One of two identical jaws in a robot's gripper; the other is turned half a turn about the pinion's axis. That axis is z, and the shut jaws meet at x 0.

- It slides along x on two 6 mm rods at y ±19.5, z 62, between stops at x ±52. Each jaw opens 38 mm.
- Lined bushes, 8 mm outside and 6 long, are in stock; their friction is about 0.1.
- Drive: an 18-tooth pinion of module 1.5, teeth at z 45.5 to 55.5, which gives 37 N in use. A fixed rib stands at y 18.7.
- The fingertip is at z 142, and must press with 15 N there.
- The gripping face takes 2 mm rubber sheet.
- Needed: 200 a year, for dry rooms.

The stops and the 38 mm of opening leave a body 14 mm thick. As a guide that is too short: of 37 N at the rack, 37 × 0.836/2.143 = 14.4 N would reach the tip. An 8 mm boss on one rod, which enters a recess in the other jaw, lengthens the guide to 22 mm. The tip then gets 37 × 0.90/1.73 = 19 N. Three bushes are bonded in.

Rack and jaw are one piece of sintered PA12. The rack crosses behind the other jaw, and its back at y 18.4 runs 0.3 mm from the fixed rib, which supports it.

The finger tapers from 44 to 15 mm in height and from 13.5 to 7.5 mm in thickness. It is hollowed from behind, with a cross rib at z 85. It is built on its edge, so it bends along the layers. The rubber lies in a recess 1.5 mm deep and stands 0.5 mm proud.

The model, in CadQuery:

```python
"""Jaw. The face of its pad is x = 0. The rack reaches across the frame behind the other jaw, which is the same piece turned half a turn about z."""

import math
import cadquery as cq

BOND = 0.3  # the play of a bonded seat in a print, which outlasts its scatter


def both(v, middle=0):
    return middle - v, middle + v


GRIP_MODULE, GRIP_TEETH, GRIP_BACKLASH, GRIP_TEETH_Z = 1.5, 18, 0.2, (45.5, 55.5)
GRIP_PINION_R, JAW_RACK_BACK = GRIP_MODULE * GRIP_TEETH / 2, 18.4
ROD_Y = 19.5
ROD_Z = 62
JAW_W, JAW_Z, FINGER_TIP_Z, FINGER_ROOT_H, FINGER_TIP = 14, both(6, ROD_Z), 142, 42, (8, 15)
JAW_TOOTH_PITCH = 4
JAW_FIN_T, JAW_FIN_Y, FINGER_RIB_T, FINGER_RIB_Z = 2.5, 31, 3, 85
BUSH_D = 8
JAW_BOSS_L = 8  # on one rod a jaw reaches so far into the other jaw, which lengthens its guide
JAW_RECESS_L, JAW_RECESS_MOUTH = JAW_BOSS_L + 0.2, 5  # the recess for that boss is open to the back, up to so far inside the rod
PAD_T = 2
PAD_PROUD = 0.5
PAD_MARGIN = 2.5
PAD_Z = (71, 139)
JAW_TEETH_Z = [FINGER_TIP_Z - 5 - JAW_TOOTH_PITCH * k for k in range(17)]


def at_x(x):
    """A workplane with y to the right and z up."""
    return cq.Workplane("YZ", origin=(x, 0, 0))


def rack_gap(module, backlash):
    """The corners of one gap between rack teeth: along the rack from its middle, and above the pitch line."""
    half = lambda v: (math.pi * module / 2 + backlash) / 2 + v * math.tan(math.radians(20))
    root = -1.25 * module
    return [(-half(module), module), (-half(root), root), (half(root), root), (half(module), module)]


def pad_sketch(play=0):
    """A finger's outline less its margins, with y along the finger."""
    half = lambda z: (FINGER_ROOT_H + 2 + (FINGER_TIP[1] - FINGER_ROOT_H - 2) * (z - ROD_Z) / (FINGER_TIP_Z - ROD_Z)) / 2 - PAD_MARGIN + play
    root, tip = PAD_Z
    corners = [(-half(root), root - play), (half(root), root - play), (half(tip), tip + play), (-half(tip), tip + play)]
    return cq.Sketch().polygon(corners + corners[:1]).vertices().fillet(2)


pitch = math.pi * GRIP_MODULE
jaw_h = JAW_Z[1] - JAW_Z[0]

jaw = at_x(0).center(0, ROD_Z).slot2D(2 * ROD_Y + jaw_h, jaw_h).extrude(JAW_W)

# a fin on its outer edge, which stands out past both rods
half = [(JAW_FIN_Y, JAW_Z[0]), (JAW_FIN_Y, ROD_Z), (ROD_Y + 3, JAW_Z[1])]
fin = at_x(JAW_W - JAW_FIN_T).polyline(half + [(-y, z) for y, z in half[::-1]]).close().extrude(JAW_FIN_T)
jaw = jaw.union(fin)

finger = (
    cq.Workplane("XY", origin=(0, 0, ROD_Z))
    .moveTo((JAW_W + PAD_PROUD) / 2, 0)
    .rect(JAW_W - PAD_PROUD, FINGER_ROOT_H + 2)
    .workplane(offset=FINGER_TIP_Z - ROD_Z)
    .moveTo((FINGER_TIP[0] + PAD_PROUD) / 2, 0)
    .rect(FINGER_TIP[0] - PAD_PROUD, FINGER_TIP[1])
    .loft()
    .faces(">Z")
    .edges("<Y or >Y")
    .chamfer(2.5)
)
jaw = jaw.union(finger)

# the hollow between the finger's two ribs
hollow = (
    at_x(5)
    .polyline([(-15, JAW_Z[1]), (15, JAW_Z[1]), (3.5, FINGER_TIP_Z - 14), (-3.5, FINGER_TIP_Z - 14)])
    .close()
    .extrude(JAW_W)
)
# a cross rib parts a pocket from it at the root
rib = at_x(5).center(0, FINGER_RIB_Z).rect(FINGER_ROOT_H, FINGER_RIB_T).extrude(JAW_W)
jaw = jaw.cut(hollow.cut(rib))

# teeth of the gripping face
groove = cq.Workplane("XZ").polyline([(0, -1.3), (1.2, 0), (0, 1.3)]).close().extrude(FINGER_ROOT_H / 2 + 1, both=True)
for z in JAW_TEETH_Z:
    jaw = jaw.cut(groove.translate((PAD_PROUD, 0, z)))

jaw = jaw.cut(at_x(0).placeSketch(pad_sketch(0.2)).extrude(PAD_T))

teeth = [(pitch * (k + 0.5) + u, GRIP_PINION_R - v) for k in range(-10, 3) for u, v in rack_gap(GRIP_MODULE, GRIP_BACKLASH)][2:-2]
end, roots = teeth[0]
rack = (
    cq.Workplane("XY", origin=(0, 0, GRIP_TEETH_Z[0]))
    .polyline(teeth + [(JAW_W, roots), (JAW_W, JAW_RACK_BACK), (end, JAW_RACK_BACK)])
    .close()
    .extrude(GRIP_TEETH_Z[1] - GRIP_TEETH_Z[0])
)
neck = cq.Workplane("XY", origin=(0, roots, GRIP_TEETH_Z[1])).box(
    JAW_W, JAW_RACK_BACK - roots, JAW_Z[0] - GRIP_TEETH_Z[1], centered=False
)
jaw = jaw.union(rack).union(neck)

# the boss's seam runs into the corner where the jaw's round end meets its flat underside
boss_plane = cq.Plane(origin=(-JAW_BOSS_L, ROD_Y, ROD_Z), xDir=(0, 0, -1), normal=(1, 0, 0))
boss = cq.Workplane(boss_plane).circle(jaw_h / 2).extrude(JAW_BOSS_L)
jaw = jaw.union(boss, clean=False)

# for the other jaw's boss
recess = (
    at_x(0)
    .center(-ROD_Y, ROD_Z)
    .circle((jaw_h + 0.8) / 2)
    .extrude(JAW_RECESS_L)
    .union(
        cq.Workplane("XY", origin=(0, -ROD_Y, JAW_Z[0])).box(
            JAW_RECESS_L, JAW_RECESS_MOUTH, ROD_Z - JAW_Z[0], centered=False
        )
    )
)
jaw = jaw.cut(recess, clean=False)

# the bushes are bonded in while they stand on the rods
bushes = (
    at_x(-JAW_BOSS_L)
    .pushPoints([(y, ROD_Z) for y in both(ROD_Y)])
    .circle((BUSH_D + BOND) / 2)
    .extrude(JAW_BOSS_L + JAW_W)
)
jaw = jaw.cut(bushes, clean=False)

result = jaw
```
